Between the motor and the spindle of a floor robot, this double gear takes a 30:1 step from a worm and a further 1.5:1 step to a 30-tooth gear. It turns on a fixed 2 mm steel pin between two plastic faces 8.0 mm apart. Measured up from the lower face, the acetal output gear, module 0.5, has its teeth from 0.5 to 4.0 mm and its axis 12.5 mm away. The acetal worm is single-start, module 0.5 and 6 mm in pitch diameter; its axis passes at 6.05 mm height, 10.5 mm from the pin. The gear runs greased at about 320 rpm and sees up to 37 mN·m if the motor stalls. Annual quantity: 200,000.

The ratios and distances call for 30 teeth at the worm and 20 at the output, pitch diameters 15 and 10 mm. Both are moulded as one piece, so no joint carries the torque.

PA6 is chosen because worm and output gear are acetal, and unlike plastics wear less on each other. At stall the pinion's tooth force is 37 / 5 = 7.4 N, and its root sees 7.4 / (3.5 × 0.5 × 0.32) = 13 MPa.

The pinion is 4.2 mm wide and covers the mating teeth at both ends. The worm teeth are straight, although the worm's lead angle is 4.8°: contact is smaller, but the part draws straight from the mould. A 2 mm deep pocket between hub and rim leaves walls of 1.2 to 1.5 mm in the worm gear, but a solid pinion would be 3.3 mm thick from bore to tooth root. There it would shrink more, could sink or form voids, and might pull the teeth out of true. So the pinion has a ring groove from its lower face, 4.6 mm in inner and 6.2 mm in outer diameter and 4.2 mm deep; this leaves 1.2 mm round the bore, 1.3 mm under the teeth and a 1.5 mm web. The bore has 0.2 mm of play on the pin, and the 7.7 mm length leaves 0.3 mm between the faces.

CAD program (build123d, mm):

```python
"""Worm wheel."""

import math
from build123d import *

DRAFT = 1
SHAFT_D = 2
PLAY = 0.2
RUN_BORE = SHAFT_D + PLAY
LEAD_IN = 0.3
MODULE, PRESSURE, BACKLASH = 0.5, 20, 0.07
PINION_TEETH = 20
WORM_WHEEL_TEETH = 30
GEAR_W = 3.5
HUB_D = 4.6
PINION_W = 4.2


def polar(radius, angle):
    return radius * math.cos(math.radians(angle)), radius * math.sin(math.radians(angle))


def lean(height, angle=DRAFT):
    """What a drafted wall moves sideways over that height."""
    return abs(height) * math.tan(math.radians(angle))


def outline(points):
    """A closed polygon; a third number rounds that corner."""
    with BuildSketch() as sketch:
        Polygon(*[p[:2] for p in points], align=None)
        for x, y, *radius in points:
            if radius:
                fillet(sketch.vertices().sort_by_distance((x, y, 0))[0], radius[0])
    return sketch.sketch


def prism(profile, z0, z1, draft=DRAFT):
    """The profile lies at z0 and is drawn up or down to z1, narrowing by the draft."""
    with BuildPart() as part:
        extrude(profile, abs(z1 - z0) if draft else z1 - z0, dir=(0, 0, 1), taper=draft)
    return Pos(0, 0, z0) * (part.part if part.part.center().Z * (z1 - z0) > 0 else part.part.mirror(Plane.XY))


def spun(points, arc=360):
    """A section (radius, height) turned about z."""
    with BuildPart() as part:
        revolve(Plane.XZ * outline(points), Axis.Z, arc)
    return part.part


def bore(d, z0, z1, draft=0, lead=LEAD_IN):
    """A hole with a lead-in at its mouth z0."""
    inward = math.copysign(lead, z1 - z0)
    return spun([(0, z0), (d / 2 + lead, z0), (d / 2, z0 + inward), (d / 2 - lean(z1 - z0, draft), z1), (0, z1)])


def flank(teeth):
    """Radius and half angle of an involute tooth at its root, in the middle of its flank and at its tip."""
    pitch = MODULE * teeth / 2
    base = pitch * math.cos(math.radians(PRESSURE))
    involute = lambda r: math.tan(a := math.acos(min(base / r, 1))) - a
    half = lambda r: (math.pi * MODULE - BACKLASH) / 4 / pitch + involute(pitch) - involute(r)
    return [(r, half(r)) for r in (pitch - 1.25 * MODULE, pitch, pitch + MODULE)]


def toothed(teeth, points):
    """A wheel's outline through three (radius, half angle) points of a flank, with a tooth on +x."""
    with BuildSketch() as sketch:
        with BuildLine():
            for k in range(teeth):
                rise, fall, following = ([polar(r, 360 * n / teeth + side * math.degrees(a)) for r, a in points] for n, side in ((k, -1), (k, 1), (k + 1, -1)))
                ThreePointArc(*rise)
                Line(rise[-1], fall[-1])
                ThreePointArc(*fall[::-1])
                Line(fall[0], following[0])
        make_face()
    return sketch.sketch


def web_pocket(teeth, top):
    """Cores a gear out between hub and rim."""
    hub, rim = HUB_D / 2, MODULE * teeth / 2 - 1.9
    return spun([(hub, top), (hub + 0.1, top - 2), (rim - 0.1, top - 2), (rim, top)])


def pinion_groove():
    """Cores the pinion out from below, up to the worm gear's web."""
    hub, rim = HUB_D / 2, MODULE * PINION_TEETH / 2 - 1.9
    return spun([(hub + 0.05, PINION_W), (hub, 0), (rim, 0), (rim - 0.05, PINION_W)])


top = PINION_W + GEAR_W
with BuildPart() as wheel:
    add(prism(toothed(PINION_TEETH, flank(PINION_TEETH)), 0, PINION_W, 0))
    add(prism(toothed(WORM_WHEEL_TEETH, flank(WORM_WHEEL_TEETH)), PINION_W, top, 0))
    add([web_pocket(WORM_WHEEL_TEETH, top), pinion_groove(), bore(RUN_BORE, 0, top)], mode=Mode.SUBTRACT)

result = wheel.part
```
